- Chooses how many of a vacuum chuck's four ring zones hold the wafer: one, two, three or all, always from the middle outward.
- Set with a screwdriver from the chuck's rim, in four clicked positions 90° apart that the user can read.
- Datum: the chuck's axis; distances run outward along the selector's bore.
- The plastic body has a 7 mm bore, which widens to 8 mm from 66.6 to the rim at 76.2.
- Ports of 1.5 mm enter on one side at 25, 37.5, 50 and 62.5. Vacuum, 0.6 bar below atmosphere, arrives at the bore's inner end.
- A sprung 2.5 mm ball presses on the selector at 69.2, opposite the ports. A 2 mm pin crosses the bore at 73, 4.2 mm off its axis, to retain it.
- An O-ring 5 x 1 seals toward the rim.
- The body's rim is marked round the bore, 6 mm from its axis, with four, three, two and one dots a quarter turn apart, clockwise from the ports' side: the number of open zones.
- Load: suction on a 7 mm bore, 0.06 MPa x 38 mm² = 2.3 N inward.
- 60 a year.

One turning plug replaces three valves. It is hollow, with rows of 1.5 mm cross holes a quarter turn apart: three holes, two, one and none. Three clicks one way shut the outer zones one by one, the outermost first. The plug ends at 29, beyond the port at 25, so the middle zone is always open.

The 3.8 mm bore has 11 mm² against 5 mm² for three cross holes, so it does not throttle them. It stops at 64, just short of the O-ring groove, which is cut in solid metal. The groove's 5.4 mm root squeezes the 1 mm ring to 0.8 mm in the 7 mm bore.

The head is 7.9 mm thick, for the wider mouth. That mouth lets the O-ring pass the ball's and pin's holes without being cut.

Four dimples take the ball, and a groove takes the pin, which holds the plug against 2.3 N. A dot beside the screwdriver slot shows the setting. The plug is turned from brass bar with 0.04 mm of play; the small leak at shut ports is to be tested.

The part in OpenSCAD (millimetres):

```openscad
// Zone selector. A hollow plug with four clicks: each quarter turn shuts the outermost of the open zones.
// The middle zone lies beyond its end and is never shut.

$fn = 96;
eps = 0.01;

RUN = 0.04;  // play of a running fit, taken off the shaft

RINGS = [25, 37.5, 50, 62.5];
SELECTOR_D = 7;
SELECTOR_R = [29, 76];
SELECTOR_SEAL = 64.9;
SELECTOR_DETENT = 69.2;
SELECTOR_PIN = 73;
SELECTOR_BORE = [3.8, 35];  // diameter, depth
SELECTOR_SLOT = 1.2;
SELECTOR_HEAD_D = 8;
SELECTOR_HEAD_AT = 67;
DOT_D = 1.2;
DOT_DEPTH = 0.8;
POINTER_R = 2.5;
DETENT_D = 1.6;

inner = SELECTOR_R[0];
outer = SELECTOR_R[1];

// A shaft along z from start to end that steps from d1 to d2 at z = step, with both ends chamfered.
module stepped(start, d1, step, d2, end, edge = 0.3) {
    rotate_extrude()
        polygon([
            [0, start],
            [d1 / 2 - edge, start],
            [d1 / 2, start + edge],
            [d1 / 2, step],
            [d2 / 2, step],
            [d2 / 2, end - edge],
            [d2 / 2 - edge, end],
            [0, end]
        ]);
}

module groove(root, at, width) {
    translate([0, 0, at - width / 2])
        difference() {
            cylinder(d = root + 12, h = width);
            translate([0, 0, -eps])
                cylinder(d = root, h = width + 2 * eps);
        }
}

// A hole along the radius at this angle and height, from one radius out to another.
module radial_hole(d, angle, z, from, to) {
    rotate([0, 0, angle])
        translate([from, 0, z])
            rotate([0, 90, 0])
                cylinder(d = d, h = to - from);
}

difference() {
    stepped(inner, SELECTOR_D - RUN, SELECTOR_HEAD_AT, SELECTOR_HEAD_D - 0.1, outer);

    groove(5.4, SELECTOR_SEAL, 1.4);
    groove(6.2, SELECTOR_PIN, 2.1);

    // bore
    translate([0, 0, inner - eps])
        cylinder(d = SELECTOR_BORE[0], h = SELECTOR_BORE[1] + eps);

    // detents
    for (quarter = [0:3])
        radial_hole(DETENT_D, 90 * quarter, SELECTOR_DETENT, SELECTOR_HEAD_D / 2 - 1, SELECTOR_HEAD_D / 2);

    // zone ports, one fewer with each quarter turn
    for (quarter = [0:2])
        for (i = [1:3 - quarter])
            radial_hole(1.5, 90 * quarter, RINGS[i], 0, SELECTOR_D);

    // screwdriver slot
    translate([-0.5, -SELECTOR_D, outer - SELECTOR_SLOT])
        cube([1, 2 * SELECTOR_D, SELECTOR_SLOT + eps]);

    // pointer dot
    translate([POINTER_R, 0, outer - DOT_DEPTH])
        cylinder(d = DOT_D, h = DOT_DEPTH + eps);
}
```
